- Holds the front foot of a sheet-metal wheel house on a small delivery vehicle.
- Datum: the outer end of the front cross beam, at its front face and lower edge. The beam is welded steel tube, 60 mm high and 40 mm deep.
- The wheel house foot is 1.9 mm sheet with two 7.5 mm holes, 62 and 104 mm outboard of the beam's end and 12 mm above its lower edge.
- The front face of that sheet lies 20 mm behind the beam's front face.
- A bumper arm of 9.5 mm plate is bolted flat against the beam's underside, under its last 75 mm, and runs forward from there.
- M6 screws are driven from the wheel side. Nobody can reach behind the joint once the body is on.
- Load: about 16 N in a 3 g jolt, with constant vibration.
- Road spray, salt and stones.
- 400 a year.

The foot hangs 104 mm beyond the beam and 20 mm behind its front face, so the stay is a strip with a joggle. It is laser-cut from 6.35 mm S355, which can be welded to the beam and coated with it.

The inner end laps 43 mm over the beam's front face for the weld. That runs along the upper edge and down the strip's end only, and stops 5 mm from the bottom: the lower edge is 1.2 mm above the bumper arm, and a bead there could hold the arm off the beam. After coating, the lap's open edges are filled with sealant against salt, wiped flush with the beam's underside. Two bends of about 25° carry the strip back to the foot's plane, where it lies flat against the sheet.

The load is small: 16 N at 104 mm is 1.7 N m, or 11 MPa across the thin way of the 22 x 6.35 mm section. The screws settle the thickness. With no access behind, the holes are tapped in the stay itself, and 6.35 mm gives an M6 screw six turns of thread.

The strip is symmetrical about its middle height, so turned over it serves the other side.

The model, in CadQuery:

```python
"""House stay. Reaches out from the front beam to the foot of a wheel house.

x runs outboard from the vehicle's middle, y rearward from the front axle, z up from the height of the foot's holes.
The beam's outer end is at x = 228, its front face at y = -380 and its lower edge at z = -12.
"""

import math

import cadquery as cq

PLATE_6 = 6.35
FRAME_FRONT = -340
BAY_Y = (380, 1310)
HOUSE_FOOT_X = (290, 332)
HOUSE_FOOT_Y = BAY_Y[0] - 20

beam, foot = FRAME_FRONT - 40, -HOUSE_FOOT_Y
end = HOUSE_FOOT_X[1] + 12
radius = 10  # inner radius of the bends
shift = PLATE_6 * math.tan(math.atan2(foot - beam, 275 - 232) / 2)  # between a bend's corners on the two faces

stay = (
    cq.Workplane("XY")
    .polyline([
        (end, foot), (275, foot), (232, beam), (185, beam),
        (185, beam - PLATE_6), (232 + shift, beam - PLATE_6), (275 + shift, foot - PLATE_6), (end, foot - PLATE_6),
    ])
    .close()
    .extrude(11, both=True)
)
for x, y, r in [
    (275, foot, radius + PLATE_6),
    (275 + shift, foot - PLATE_6, radius),
    (232, beam, radius),
    (232 + shift, beam - PLATE_6, radius + PLATE_6),
]:
    stay = stay.edges("|Z").edges(cq.selectors.NearestToPointSelector((x, y, 0))).fillet(r)

holes = (
    cq.Workplane("XZ", origin=(0, foot, 0))
    .pushPoints([(x, 0) for x in HOUSE_FOOT_X])
    .circle(6 / 2)
    .extrude(PLATE_6)
)

result = stay.cut(holes)
```
